Design the part inside a rock breaker's box-section arm that backs up the lugs of a cylinder.

- Inside, the box is 210.9 mm wide and 504.5 deep here, measured square to its 12.7 top plate. Its webs are 9.53 thick.
- Two lugs, each 31.75 thick, stand on the top plate 32 to 64 mm either side of the middle. Their front toes end at this station.
- The cylinder pushes with 155 kN, 109 above the top plate and nearly parallel to it. Over lugs 490 long, that lifts or presses the toes with about 50 kN.
- Fillet welds run along the box's two inner corners under the top plate.
- The belly plate goes on last and shuts the box.
- The load reverses with every stroke, and the hammer shakes it.

Yearly need: 40.

The lugs stand about 42 mm inboard of the webs, so without a plate here the toes would bend the top plate between them. A bulkhead right under the toes takes their load straight to the webs.

It is laser cut from 7.94 mm S355 and fills the box's width, 210.9, so that it can be welded to the top plate and both webs. Each web seam is about 450 long. The plate's shear is then 50,000 / (2 × 451 × 7.94) = 7 MPa, and thicker plate would gain nothing.

The height is 501.5, which leaves 3 mm at the belly. That plate shuts the box, so nobody could weld there anyway, and the gap keeps the baffle from holding it off the webs. All four corners are cut back by 25: the upper two let the long seams run past, and with the lower two alike the baffle fits either way up. The edges stay as cut, since nobody touches them again.

The model, in FreeCAD:

```python
"""Arm rear baffle, lying flat: x runs across the arm, and y from the top plate (y = 0) down to the belly."""

import math
import FreeCAD as App
import Part
from FreeCAD import Vector

T8 = 7.94
T10 = 9.53
ARM_L = 2490
ARM_HALF = 115
ARM_IN = ARM_HALF - T10
NOSE_TUBE_D = 127
ARM_BELLY = [(-25, -22, 108), (2330, 20, 108), (ARM_L, 0, NOSE_TUBE_D / 2)]
ARM_TOP = [(ARM_L, 0, NOSE_TUBE_D / 2), (-90, 345, 110)]
TILT_LUG_FOOT = (-50, 440)
ARM_BAFFLES = (TILT_LUG_FOOT[1], 1450)


def polar(origin, length, angle):
    return origin[0] + length * math.cos(math.radians(angle)), origin[1] + length * math.sin(math.radians(angle))


def heading(a, b):
    return math.degrees(math.atan2(b[1] - a[1], b[0] - a[0]))


def radius(item):
    return item[2] if len(item) > 2 else 0


def runs(path):
    """The straights (start, end, heading) of a line that is laid round circles like a belt; a negative radius turns right."""
    found = []
    for a, b in zip(path, path[1:]):
        way = heading(a, b) + math.degrees(math.asin((radius(a) - radius(b)) / math.dist(a[:2], b[:2])))
        found.append((polar(a, radius(a), way - 90), polar(b, radius(b), way - 90), way))
    return found


def station(path, run, x):
    """The point over x on a straight of a line."""
    start, _, way = runs(path)[run]
    return polar(start, (x - start[0]) / math.cos(math.radians(way)), way)


def depth_at(belly, run, x, top, top_run):
    """Clear height of a box, square to the line that is given first: here the top plate's."""
    start, _, way = runs(top)[top_run]
    here, up = station(belly, run, x), runs(belly)[run][2] + 90
    return math.dist(here, start) * math.sin(math.radians(heading(here, start) - way)) / math.sin(math.radians(up - way))


def plate(path, t):
    """A cut plate, lying on z = 0."""
    points = [Vector(x, y, 0) for x, y in path]
    return Part.Face(Part.makePolygon(points + points[:1])).extrude(Vector(0, 0, t))


height = depth_at(ARM_TOP, 0, ARM_BAFFLES[0], ARM_BELLY, 0) - 3
half = ARM_IN
snipe = 25
t = T8

height = math.floor(2 * height) / 2
side = [(half - snipe, 0), (half, snipe), (half, height - snipe), (half - snipe, height)]

result = plate(side + [(-x, y) for x, y in side[::-1]], t)
Part.show(result)
```
